This part joins the rubber tyre of a robot vacuum cleaner's drive wheel to its axle. Positions run outward from the wheel's inner face. The axle ends in a hexagon, 5 mm across flats, from 4.5 to 14 mm, with an M3 thread 8 mm deep in its end. The tyre is 20 mm wide and 65 mm across; its relaxed bore is 48.8 mm, with six keyways 2 mm wide that reach out to a radius of 26 mm and run 16 mm from the inner face. On the inner side the gear case's bearing collar, 14 mm across, reaches 4.1 mm into the wheel, and a 5 mm boss 15.75 mm off the axis reaches in 1.1 mm. The wheel carries 17 N and passes up to 0.6 N·m when it jams. Hair gathers round the axle. 192,000 are needed a year.

A dished wheel suits these neighbours: the gear case's collar and boss need a hollow on the inner side, and the overlap hinders hair. I mould it in ABS with walls of about 2 mm.

The rim is 50 mm across, so the tyre is stretched by 1.2 mm, and six keys stop it from creeping round. A 2 mm web stands 14 mm in from the inner face, level with the axle's end. An M3 screw through it holds the hub on, while the hexagon takes the torque.

The hexagon's socket runs through an 11 mm boss, 9.3 mm long. Only its last 3 mm are tight, at 4.96 mm across flats. The rest is drafted toward a chamfered mouth, so the hub starts easily and the core pulls out. Six spokes, 1.4 mm thick, tie boss to rim. They stop 2 mm short of the boss's end and stay clear of the gear case.

The model, in build123d:

```python
"""Wheel hub."""

import math
from build123d import *

DRAFT = 0.6  # degrees, on the moulded walls
WHEEL_W = 20
HUB_D = 50
WHEEL_Z, HUB_Z, AXLE_END = 21.5, 26.2, 35.5  # along the axle, from the gear case's inner face
AXLE_HEX = 5


def polar(radius, angle, about=(0, 0)):
    return about[0] + radius * math.cos(math.radians(angle)), about[1] + radius * math.sin(math.radians(angle))


def lean(height):
    """How far a drafted wall leans over that height."""
    return height * math.tan(math.radians(DRAFT))


def oblong(x0, x1, y0, y1, radius=0.0, grow=0.0):
    with BuildSketch() as sketch:
        with Locations(((x0 + x1) / 2, (y0 + y1) / 2)):
            Rectangle(abs(x1 - x0) + 2 * grow, abs(y1 - y0) + 2 * grow)
        if radius:
            fillet(sketch.vertices(), radius)
    return sketch.sketch


def outline(points, radius=0.0, grow=0.0):
    """A polygon, its corners rounded, or grown all round."""
    if sum(a[0] * b[1] - b[0] * a[1] for a, b in zip(points, [*points[1:], points[0]])) < 0:
        points = points[::-1]
    with BuildSketch() as sketch:
        Polygon(*points, align=None)
        if radius:
            fillet(sketch.vertices(), radius)
        if grow:
            offset(amount=grow)
    return sketch.sketch


def hexagon(across_flats):
    return outline([polar(across_flats / math.sqrt(3), 60 * k) for k in range(6)])


def slab(sketch, z0, z1):
    """A straight extrusion."""
    return Solid.extrude(Pos(0, 0, z0) * sketch.face(), (0, 0, z1 - z0))


def drafted(sketch, z0, z1, draft=DRAFT):
    """An extrusion that has the sketch's size at z0 and narrows toward z1."""
    solid = Solid.extrude_taper(sketch.face(), (0, 0, abs(z1 - z0)), draft)
    return Pos(0, 0, z0) * (solid if z1 > z0 else solid.mirror(Plane.XY))


def peg(at, diameter, z0, z1, drafts=1):
    """A round boss or core that has its diameter at z0 and narrows toward z1."""
    height = abs(z1 - z0)
    return Solid.make_cone(diameter / 2, diameter / 2 - drafts * lean(height), height, Plane((at[0], at[1], z0), z_dir=(0, 0, z1 - z0)))


def cut(*tools):
    add(list(tools), mode=Mode.SUBTRACT)


def hub_keys(grow=0.0):
    return [Rot(0, 0, 60 * k) * drafted(oblong(HUB_D / 2 - 1, HUB_D / 2 + 1, -1, 1, grow=grow), WHEEL_Z, WHEEL_Z + WHEEL_W - 4) for k in range(6)]


top, web = WHEEL_Z + WHEEL_W, AXLE_END + 2
with BuildPart() as hub:
    add(peg((0, 0), HUB_D, WHEEL_Z, top))
    cut(peg((0, 0), HUB_D - 4.4, WHEEL_Z, AXLE_END), peg((0, 0), HUB_D - 4.8, top, web))
    add([peg((0, 0), 11, AXLE_END, HUB_Z), *hub_keys()])
    add([Rot(0, 0, 60 * k + 30) * drafted(oblong(4.5, HUB_D / 2 - 1.5, -0.7, 0.7), AXLE_END, HUB_Z + 2) for k in range(6)])  # spokes
    cut(slab(hexagon(AXLE_HEX - 0.04), HUB_Z, AXLE_END), drafted(hexagon(AXLE_HEX + 0.1), HUB_Z, AXLE_END - 3))  # tight on the axle's end, drafted toward its mouth
    cut(drafted(hexagon(AXLE_HEX + 0.8), HUB_Z, HUB_Z + 0.6, 45), peg((0, 0), 3.3, web, AXLE_END))

result = hub.part
```
